Near a drone's wing tip, two lengthwise webs leave a strip of 0.8 mm plastic skin unsupported. The strip is 75 mm wide at y = 755 and 61 mm at y = 996, and it buckles when the sun warms it by 30 K. A further support is wanted between top and bottom skin, to leave no panel wider than 40 mm. The strip's middle runs from x = 597 at y = 755 to x = 696 at y = 996, and the skins' inner faces are 26 mm apart at the first end and 20 mm at the second. A 3 mm rib crosses at y = 875 and keeps its lower half. Other ribs have their near faces at y = 753.5 and 1001. The need is 240 a year.

Buckling stress falls with the square of a panel's width, so halving the strip raises it about four times. The support only has to keep the skins from moving in or out. That takes little strength, and rigid foam does it for the least weight.

The web is 5 mm thick, wide enough to stand on edge and be bonded to both skins. It runs straight for 261 mm along the strip's middle, which leaves panels of 30 to 38 mm between centre lines. Its edges are cut by laser to the skins' curves, with room for glue.

At the rib it has a slot from below to mid-height and drops over the rib's lower half. The slot is 5.5 mm wide for a 3 mm rib, because the two cross about 22 degrees off square. Both ends stop short of the neighbouring ribs, so neither needs a joint.

The part in FreeCAD (millimetres):

```python
"""Outer web E, drawn flat: x runs outward along the web from its inner end (x = 596, y = 755 in the wing),
y is up from the wing's chord plane, and z = 0 is the middle of its thickness."""

import math
import FreeCAD as App
import Part
from FreeCAD import Vector

GLUE, RIM = 0.1, 0.08  # bond line, and half of it where two half shells meet
PLY = 3
ROOT_Y, SEAM, TIP_Y = 205, 0.5, 1004
ROOT_LEAD, SWEEP = 190, 28.6
STATIONS = (0, 0.02, 0.08, 0.18, 0.30, 0.44, 0.56, 0.66, 0.75, 0.84, 0.93, 0.99)
FOIL_TOP = (0.6, 1.8, 4.0, 5.7, 6.1, 5.0, 3.4, 1.7, 0, 0, 0, 0)  # per cent of the chord, with a reflexed tail
FOIL_BOTTOM = (0.6, 1.6, 3.0, 4.1, 4.5, 4.4, 4.1, 3.7, 3.2, 2.2, 1.0, 0.15)
WING_LINES = ((ROOT_Y + SEAM / 2, 650), (250, 647), (330, 652), (430, 668), (600, 714), (850, 781), (TIP_Y, 822))  # y, trailing edge
OUTER_RIB_Y = 875
WEB_T = 5


def tan(degrees):
    return math.tan(math.radians(degrees))


def steps(a, b, count):
    return [a + (b - a) * k / count for k in range(count + 1)]


def fair(points, t):
    """The point at t (0 to 1) of the cubic B-spline that these control points draw."""
    spans = len(points) - 3
    k = min(int(t * spans), spans - 1)
    knots = [min(max(k + i - 3, 0), spans) / spans for i in range(8)]
    p = list(points[k:k + 4])
    for r in (1, 2, 3):
        for j in range(3, r - 1, -1):
            f = (t - knots[j]) / (knots[j + 4 - r] - knots[j])
            p[j] = [a + (b - a) * f for a, b in zip(p[j - 1], p[j])]
    return p[3]


def reach(points, axis, value):
    """Where along that curve a coordinate has this value."""
    line, low, high = [(p[axis],) for p in points], 0, 1
    rising = fair(line, low) < fair(line, high)
    for _ in range(22):
        middle = (low + high) / 2
        low, high = (middle, high) if (fair(line, middle)[0] < value) == rising else (low, middle)
    return low


class Mould:
    """The inside face of one half shell. Its rows of control points follow each other along x (0) or y (1); up is 1 or -1."""

    def __init__(self, net, along, up):
        self.net, self.along, self.up = net, along, up

    def row(self, v):
        return [fair(column, v) for column in zip(*self.net)]

    def frame(self, v, u):
        at, aside, ahead = [Vector(*fair(self.row(v + dv), u + du)) for dv, du in ((0, 0), (1e-5, 0), (0, 1e-5))]
        way = (aside - at).normalize()
        return at, way, (ahead - at).normalize().cross(way).normalize() * self.up

    def find(self, x, y):
        v = reach([row[0] for row in self.net], self.along, (x, y)[self.along])
        return v, reach(self.row(v), 1 - self.along, (y, x)[self.along])

    def height(self, x, y, offset=0):
        at, _, normal = self.frame(*self.find(x, y))
        return at.z + offset / normal.z


def lead(y):
    return ROOT_LEAD + (y - ROOT_Y) * tan(SWEEP)


def foil_row(y, front, back, heights, up):
    return [(front + s * (back - front), y, up * (h + RIM)) for s, h in zip((0, *STATIONS, 1), (0, *heights, 0))]


def wing_row(y, back, up):
    return foil_row(y, lead(y), back, [h * (back - lead(y)) / 100 for h in (FOIL_TOP if up > 0 else FOIL_BOTTOM)], up)


TOP, BOTTOM = [Mould([wing_row(y, back, up) for y, back in WING_LINES], 1, up) for up in (1, -1)]
BEDDING = 1.3 * GLUE  # against a formed skin


def fitted(skins, a, b, thickness, count=24):
    """Upper and lower edge of a plate that stands between two skins on the line from a to b."""
    a, b = Vector(*a), Vector(*b)
    length = (b - a).Length
    way = (b - a).normalize()
    faces = [Vector(-way.y, way.x, 0) * (k * thickness / 2) for k in (-1, 1)]
    runs = [length * (t - 0.1 * math.sin(2 * math.pi * t)) for t in steps(0, 1, count)]

    def edge(skin, pick):
        return [Vector(r, pick(skin.height(p.x, p.y, -BEDDING) for p in [a + way * r + f for f in faces]), 0) for r in runs]

    return edge(skins[0], min), edge(skins[1], max)


def spline(points):
    curve = Part.BSplineCurve()
    curve.interpolate(points)
    return curve.toShape()


def web(upper, lower):
    return Part.Face(Part.Wire([
        spline(upper),
        Part.LineSegment(upper[-1], lower[-1]).toShape(),
        spline(lower[::-1]),
        Part.LineSegment(lower[0], upper[0]).toShape(),
    ]))


def plate(outline, cuts=(), thickness=PLY):
    half = Vector(0, 0, thickness / 2)
    board = outline.extrude(half).fuse(outline.extrude(-half))
    for cut in cuts:
        board = board.cut(cut)
    return board.removeSplitter()


def spar_x(spar, y):
    (x0, y0), (x1, y1) = spar
    return x0 + (x1 - x0) * (y - y0) / (y1 - y0)


def spar_run(spar, y):
    return math.hypot(spar_x(spar, y) - spar[0][0], y - spar[0][1])


def crossing(spar, own, other):
    """Half the width of the slot in one plate, where a spar and a rib of these thicknesses cross."""
    slope = spar_x(spar, 1) - spar_x(spar, 0)
    return (other * math.hypot(1, slope) + own * slope) / 2 + GLUE


def slot(at, half, z0, z1):
    return Part.makeBox(2 * half, z1 - z0 + GLUE, 2 * WEB_T, Vector(at - half, z0 - GLUE / 2, -WEB_T))


def lap_z(spar, y):
    return round(sum(skin.height(spar_x(spar, y), y) for skin in (TOP, BOTTOM)) / 2, 1)


line = ((596, 755), (696, 996))
lap = slot(spar_run(line, OUTER_RIB_Y), crossing(line, WEB_T, PLY), -60, lap_z(line, OUTER_RIB_Y))

result = plate(web(*fitted((TOP, BOTTOM), *line, WEB_T, count=12)), [lap], WEB_T)
Part.show(result)
```
